In a one-pole 63 A circuit breaker, this part carries the current from the lower terminal to the trip coil.

Sizes are in mm from where the terminal screw's axis meets the clamping face: x forward, y up, z from mid-width.

- A wire of up to 25 mm² lies along y behind the face. An M5 screw at 2 N m presses from the front.
- A steel cage, 8.2 wide inside, slides round the part over y ±4.25. It leaves 1.6 in front of the face.
- The case holds the part below y -4.45, and in a slot 6.9 wide at y 4.5 to 5.7.
- A case wall fills x below 5.7 from y 8.9 up.
- The coil's flattened end, 5.5 wide, is brazed on at y 16.1 around x 9.7. It reaches z 5.1.
- Case seats stand at z ±5.55, y 11.8.
- A steel yoke starts at x 12.9, y 14.4 to 15.6. Don't touch it.
- Whole breaker: 10 W at most, in 40 °C air.
- 2,000,000 a year.

The part has to take a screw's pressure at one end and a brazed coil end at the other, with little loss between them. Copper ETP strip 1.5 mm thick does both, stamped and bent in one progressive die. It is silvered to keep the clamped joint's resistance low.

- **Width:** 6.8 mm passes the cage and the case slot. Higher up it widens to 11 mm, which extends past the coil's end at z 5.1 and reaches the seats on both sides.
- **Section:** at the grooves 6.8 x 1.5 - 3.5 x 0.2 = 9.5 mm² is left, so 63 A gives 6.6 A/mm².
- **Route:** three right-angle bends lead it round the case wall with 0.35 mm to spare, and end in a level tab for the coil.
- **Tab end:** it stops 1.5 mm short of the yoke, which lies at the same height and could otherwise bridge the coil.
- **Grip:** three grooves, 0.2 mm deep, run across the wire and resist its being pulled out.

CAD program (CadQuery, mm):

```python
"""Lower plate.

The axes run as in the brief, but the brief's datum lies here at x 23, y -33, z 0.
"""

import cadquery as cq

TERMINAL_Y = 33
PLATE_X = 23.75
PLATE_T = 1.5
PLATE_W = 6.8
PLATE_R = 1.2
GROOVE = (3.5, 0.6, 0.2)
PLATE_GROOVES = (-2.9, 0, 2.9)
COIL = (2.8, 4.8, 3, 3.625, 8, 8)
COIL_AT = (40.5, -15.5)
YOKE_END = 35.9
STRIP_W = 11
LOWER_TAB = COIL_AT[1] - (COIL[0] + PLATE_T) / 2
TAB_END = YOKE_END - 1.5  # clear of the yoke, which would bridge the coil
TAB_FROM = -22.5  # the lower plate widens here to take the coil's end

# Middle line of the bent strip
bend = PLATE_R + PLATE_T / 2
path = (
    cq.Workplane("XY")
    .moveTo(PLATE_X, -39)
    .lineTo(PLATE_X, -25.2 - bend)
    .tangentArcPoint((PLATE_X + bend, -25.2), relative=False)
    .lineTo(29.8 - bend, -25.2)
    .tangentArcPoint((29.8, -25.2 + bend), relative=False)
    .lineTo(29.8, LOWER_TAB - bend)
    .tangentArcPoint((29.8 + bend, LOWER_TAB), relative=False)
    .lineTo(TAB_END, LOWER_TAB)
)
plate = cq.Workplane("XZ", origin=(PLATE_X, -39, 0)).rect(PLATE_T, STRIP_W).sweep(path)

# Narrow the terminal end on both sides
for z in (PLATE_W / 2, -PLATE_W / 2 - STRIP_W):
    plate = plate.cut(
        cq.Workplane("XY", origin=(20, -42, z)).box(15, TAB_FROM + 42, STRIP_W, centered=False)
    )

# Grooves in the terminal plate's clamping face
grooves = (
    cq.Workplane("XY")
    .pushPoints([(PLATE_X - PLATE_T / 2, -TERMINAL_Y + y) for y in PLATE_GROOVES])
    .box(2 * GROOVE[2], GROOVE[1], GROOVE[0])
)

result = plate.cut(grooves)
```
